- Carries a junction box on the side of a robot's elbow and guides its cables and air hose.
- Coordinates (forward, up) in mm from the elbow's joint axis.
- Two bosses with M6 threads at (114, 114) and (30, 110), faces in one plane.
- A 12 mm thick shelf above, its edge in the same plane, with M5 threads at (−80, 290) and (138, 290).
- Junction box: 134 × 110 mm, centred at (84, 205), about 0.75 kg. It takes M4 screws from inside at (42, 233) and (126, 233).
- A housing stands through the plane below a line from (65, 43) to (−34, 95), and below a height of 43 forward of that line.
- A 7.5 mm cable and a 6 mm hose arrive low at the front. The hose leaves at the upper rear, near (−62, 243).
- Swings at 175°/s; dust and splashes.
- 800 a year.

All the fixing points lie in one plane, so a flat plate does the job with no bends. I laser-cut it from 4 mm 6061-T6. That is thick enough for M4 threads tapped straight into it, so the box needs no nuts behind the plate.

The plate spans 249 × 240 mm. Its upper edge runs along the shelf and is screwed to it. The lower edge stays about 5 mm clear of the housing. Two M6 screws low down and two M5 screws at the top hold it at both ends, so the box can't make it flap as the elbow swings.

The rear edge sweeps from the front corner up to the top in large radii, along the hose's path. Eight Ø9 holes follow that edge. A cable tie goes through a hole and round the edge, so hose and cable can be fixed at any of them.

Tumbling takes off the sharp edges before painting.

The model, in build123d:

```python
"""Dress plate."""

import math
from build123d import *
from build123d import draft as taper

def grid(us, vs):
    return [(u, v) for u in us for v in vs]


def around(centre, points):
    return [(centre[0] + u, centre[1] + v) for u, v in points]


HERE = Location()
PITCH = {3: 0.5, 4: 0.7, 5: 0.8, 6: 1, 8: 1.25, 10: 1.5, 12: 1.75, 16: 2, 20: 2.5}
CLEAR = {3: 3.4, 4: 4.5, 5: 5.5, 6: 6.6, 8: 9, 10: 11, 12: 13.5, 16: 17.5, 20: 22}
DRESS_PLATE = 4
SHELF = 284
SHELF_THICKNESS = 12
DRESS_OUTLINE = [(146, 298), (-103, 298), (-103, 256), (-66, 234), (-24, 192), (-6, 150), (-6, 100), (12, 76), (40, 62), (146, 58)]
DRESS_HOLES = [(-62, 243), (-27, 207), (0, 171), (3, 137), (4, 104), (28, 82), (92, 70), (132, 70)]
DRESS_SCREWS = [(114, 114), (30, 110)]
SHELF_EDGE_SCREWS = grid((-80, 138), (SHELF + SHELF_THICKNESS / 2,))
JUNCTION_CENTRE = (84, 205)
JUNCTION_SCREWS = grid((-42, 42), (28,))
ADD = Mode.ADD
CUT = Mode.SUBTRACT
AXES = {"x": Axis.X, "y": Axis.Y, "z": Axis.Z}
CENTRE = [(0, 0)]


def spot(axis, point, height):
    u, v = point
    return Vector({"x": (height, u, v), "y": (u, height, v), "z": (u, v, height)}[axis])


def level(axis, height):
    return {"x": Plane.YZ.offset(height), "y": Plane.XZ.offset(-height), "z": Plane.XY.offset(height)}[axis]


def standing(way, height, point=(0, 0)):
    """The place of a piece whose own z points along way, such as "-y"."""
    axis = way[1]
    return Plane(spot(axis, point, height), level(axis, 0).x_dir, AXES[axis].direction * (1 if way[0] == "+" else -1)).location


def prism(axis, outline, start, end, corner=0, edge=0, arc=None, mode=ADD, frame=HERE, draft=0):
    """Extrudes an outline. corner: its radius or radii; edge: the radius round the end face; arc: the point that is the middle of an arc."""
    with BuildPart() as feature:
        with BuildSketch(level(axis, start)) as sketch:
            if arc:
                with BuildLine():
                    ThreePointArc(*outline[arc - 1:arc + 2])
                    Polyline(*outline[arc + 1:], *outline[:arc])
                make_face()
            else:
                Polygon(*outline, align=None)
            for point, radius in zip(outline, corner if isinstance(corner, list) else [corner] * len(outline)):
                if radius:
                    fillet(sketch.vertices().sort_by_distance(point)[0], radius)
        extrude(amount=end - start, dir=AXES[axis].direction)
        if draft:
            taper(feature.faces() - feature.faces().filter_by(AXES[axis]), Plane(standing(("+" if end > start else "-") + axis, start)), draft)
        if edge:
            fillet(feature.faces().sort_by(AXES[axis])[-1 if end > start else 0].edges(), edge)
    add(frame * feature.part, mode=mode)


def turned(axis, profile, at=CENTRE, mode=ADD, frame=HERE):
    """Revolves a profile of (radius, height) or (radius, height, fillet) about each point."""
    with BuildPart() as feature:
        with BuildSketch(Plane.XZ) as sketch:
            Polygon(*[point[:2] for point in profile], align=None)
            for point in profile:
                if len(point) > 2:
                    fillet(sketch.vertices().sort_by_distance(point[:2])[0], point[2])
        revolve(axis=Axis.Z)
    add([frame * standing("+" + axis, 0, point) * feature.part for point in at], mode=mode)


def disc(axis, diameter, start, end, at=CENTRE, bore=0, edge=0, mode=ADD, frame=HERE):
    rim = (diameter / 2, end, edge) if edge else (diameter / 2, end)
    turned(axis, [(bore / 2, start), (diameter / 2, start), rim, (bore / 2, end)], at, mode, frame)


def hole(axis, diameter, start, end, at=CENTRE, frame=HERE):
    disc(axis, diameter, start, end, at, mode=CUT, frame=frame)


def tapped(axis, size, mouth, floor, at, through=False, frame=HERE):
    """Threaded holes; under a blind thread the tap drill runs on."""
    run_on, core = floor + math.copysign(2 * PITCH[size], floor - mouth), round(size - PITCH[size], 1) / 2
    bottom = [(0, floor)] if through else [(core, floor), (core, run_on), (0, run_on)]
    turned(axis, [(0, mouth), (size / 2, mouth), (size / 2, floor), *bottom], at, CUT, frame)


with BuildPart() as plate:
    prism("z", DRESS_OUTLINE, 0, DRESS_PLATE, corner=[4, 4, 20, 60, 60, 60, 30, 40, 40, 4])
    hole("z", 9, 0, DRESS_PLATE, DRESS_HOLES)
    hole("z", CLEAR[6], 0, DRESS_PLATE, DRESS_SCREWS)
    hole("z", CLEAR[5], 0, DRESS_PLATE, SHELF_EDGE_SCREWS)
    tapped("z", 4, 0, DRESS_PLATE, around(JUNCTION_CENTRE, JUNCTION_SCREWS), through=True)

result = plate.part
```
